A take-out robot stands on a welded riser, and this part is the riser's foot. It sits on an adapter plate 15.88 mm thick with four through M10 threads at 100 x 80 mm; take the middle of that pattern as datum, x across and y to the rear. Between the threads the adapter has a window, x ±35, y -53 to +31. The adapter's rear edge lies at y +55. Two upright ribs, 15.88 mm thick, are welded on top with their middles at x ±27.4, from y -64 to +59, and a 12.7 mm web joins them at y -10. The robot weighs about 45 kg and tips the riser backward or forward with up to 650 N m. It works indoors; 200 are needed a year.

The foot has to spread the ribs' load to four bolts and bridge the adapter's window. A flat plate does that, laser cut from 12.7 mm S235, which welds well.

The foot reaches 5 mm past the adapter, so it tips backward about the adapter's rear edge. The front pair of bolts has a lever of 95 mm there, so each pulls 650 / 0.095 / 2 = 3,420 N. Beside the bolts the rib can be welded only on its inner face, 30.5 mm from the bolt's middle. Over some 45 mm of plate that bends it by 6 x 3,420 x 30.5 / (45 x 12.7²) = 86 MPa, and S235 yields at 235 MPa. An M10 x 30 screw with a 2 mm washer then still has 15.3 mm of thread in the adapter.

The plate is 152 x 125 mm. That leaves 1 mm beyond each end of the ribs, and 20 mm or more from every hole's middle to an edge, so a 20 mm washer lies fully on the plate. A washer also clears the rib by 4.6 mm, so no weld may run beside the bolts. The four 11 mm holes are drilled after welding, because heat moves them. The corners have a 2 mm radius.

The part in CadQuery (millimetres):

```python
"""Riser foot. z is up from its underside; the origin lies 95 mm behind the middle of the bolt pattern."""

import cadquery as cq

SIDES = (-1, 1)
SLAB = 12.7
CLEAR = {3: 3.4, 4: 4.5, 5: 5.5, 6: 6.6, 8: 9, 10: 11, 16: 17}
FOOT_HALF, FOOT_FRONT, FOOT_BACK = 76, -160, -35
FOOT_BOLTS = [(s * 50, y) for s in SIDES for y in (-135, -55)]

result = (
    cq.Workplane("XY", origin=(0, FOOT_FRONT, 0))
    .box(2 * FOOT_HALF, FOOT_BACK - FOOT_FRONT, SLAB, centered=(True, False, False))
    .edges("|Z")
    .fillet(2)
    .faces(">Z")
    .workplane(origin=(0, 0, SLAB))
    .pushPoints(FOOT_BOLTS)
    .hole(CLEAR[10])
)
```
